A make-up case has trays that swing out on parallel links. This one is the lower of a stacked pair.

Datum: the tray's centre and underside, x toward the case's end.

- On each side, three links are riveted on with 3 mm pins at x = −29, −5 and +43 mm, 28 mm up. The links' inner faces are 188 mm apart, and they are 10 mm wide.
- The upper tray rests on this one, with its underside at 36 mm.
- Closed, a neighbouring tray's space begins at x = −76 mm and the case's end lip is at x = +72 mm. Swung out, this tray lies on that lip.
- Contents: up to 5 N, at least 30 mm deep inside. The upper tray's link pushes on the +43 mm pivots with up to 6 N each. Swung out, both trays overhang the lip, and the links load the −29 and −5 mm pivots with up to 26 N each.
- Powder and cream must wipe out.
- Two per case, 120,000 a year.

An open box with pivots in its walls, 120,000 times a year, is an injection moulding. The loads are small, so cheap polystyrene in its impact grade, HIPS, will do.

The tray is 140 x 185 mm at the top, which leaves 6 mm to its neighbour's space and 2 mm to the end lip. It is 36 mm high, so the upper tray sits straight on it. With a 1.6 mm floor, 34.4 mm is left inside. The walls are also 1.6 mm, with 1° of draft and 5 mm upright corners, which release from the mould and wipe out easily.

At each pivot a round pad of 10 mm diameter stands out to 93.8 mm from the middle, 0.2 mm short of the link. It keeps the link off the wall and thickens the plastic to about 3 mm under the pin. The pins at −29 and −5 mm bear the most, as they hold both full trays level beyond the lip. About the −5 mm pin, on each side, the upper tray's link presses down with 3.2 N at 48 mm and this tray's weight with 2.9 N at 5 mm, and the lip, 19 mm to the other side, pushes up with 8.7 N: 333 N·mm in all. The link at −29 mm holds this at a lever of 14.4 mm, so it pulls with 23 N, and the −5 mm pin takes 26 N. On a 3 mm pin in 3 mm of plastic that is under 3 MPa, and HIPS yields at about 20 MPa. The pads and their 3.1 mm holes need a slide in the mould on each short side.

CAD program (CadQuery, mm):

```python
"""Lower tray."""

from math import asin, cos, degrees, radians
import cadquery as cq

SIDES = (-1, 1)
WIDTH = 210
BASE_H = 117
WALL = 1  # of the case's aluminium frame, not of the tray
LIP_H = 1.5
FOOT_H = 3
FOIL, BOARD, LINING = 0.4, 2.5, 0.3
PANEL = FOIL + BOARD + LINING
GLUE_GAP = 0.3
RIM_W = PANEL + GLUE_GAP + 2 * WALL
RIVET_LINE = 6.5  # from the top of the case's base down to the links' lower pivots
BOTTOM = FOOT_H
SEAM = BOTTOM + BASE_H
HINGE_X = 107
HINGE_RIVETS = 24
TRAY_X, TRAY_L, TRAY_W, TRAY_H, TRAY_WALL, TRAY_R, TRAY_DRAFT, TRAY_HOLE = 76, 140, 185, 36, 1.6, 5, 1, 3.1
LINK_PITCH = 60
LINK_W = 10
LINK_T = 1.5
LINK_PLAY = 0.2
SPACER_T = 4
LEAN = degrees(asin(TRAY_H / LINK_PITCH))
RUN = LINK_PITCH * cos(radians(LEAN))
LINK_Y = WIDTH / 2 - RIM_W - SPACER_T - LINK_T / 2
PAD_Y = LINK_Y - LINK_T / 2 - LINK_PLAY
PIVOT_Z, TRAY_Z = SEAM - RIVET_LINE, SEAM + LIP_H
TRAY_PIVOT_Z = PIVOT_Z + TRAY_H - TRAY_Z
INNER_X, OUTER_X = (HINGE_X + k * HINGE_RIVETS / 2 for k in SIDES)  # the links' lower pivots, from the middle of the case
LOWER_PIVOTS = (INNER_X - RUN, OUTER_X - RUN, OUTER_X)


def tray_form(inset):
    outline = (
        cq.Sketch()
        .rect(TRAY_L - 2 * inset, TRAY_W - 2 * inset)
        .vertices()
        .fillet(TRAY_R - inset)
        .reset()
    )
    return (
        cq.Workplane("XY", origin=(0, 0, TRAY_H))
        .workplane(invert=True)
        .placeSketch(outline)
        .extrude(TRAY_H - inset, taper=TRAY_DRAFT)
        .faces("<Z")
        .edges()
        .fillet(0.8 if inset else 0.5)
    )


pivots = [(x - TRAY_X, TRAY_PIVOT_Z) for x in LOWER_PIVOTS]

# the pads run right across the tray until the inside is cut out
pads = cq.Workplane("XZ").pushPoints(pivots).circle(LINK_W / 2).extrude(PAD_Y, both=True)
holes = cq.Workplane("XZ").pushPoints(pivots).circle(TRAY_HOLE / 2).extrude(TRAY_W, both=True)

tray = tray_form(0).union(pads).cut(tray_form(TRAY_WALL)).cut(holes)

result = tray
```
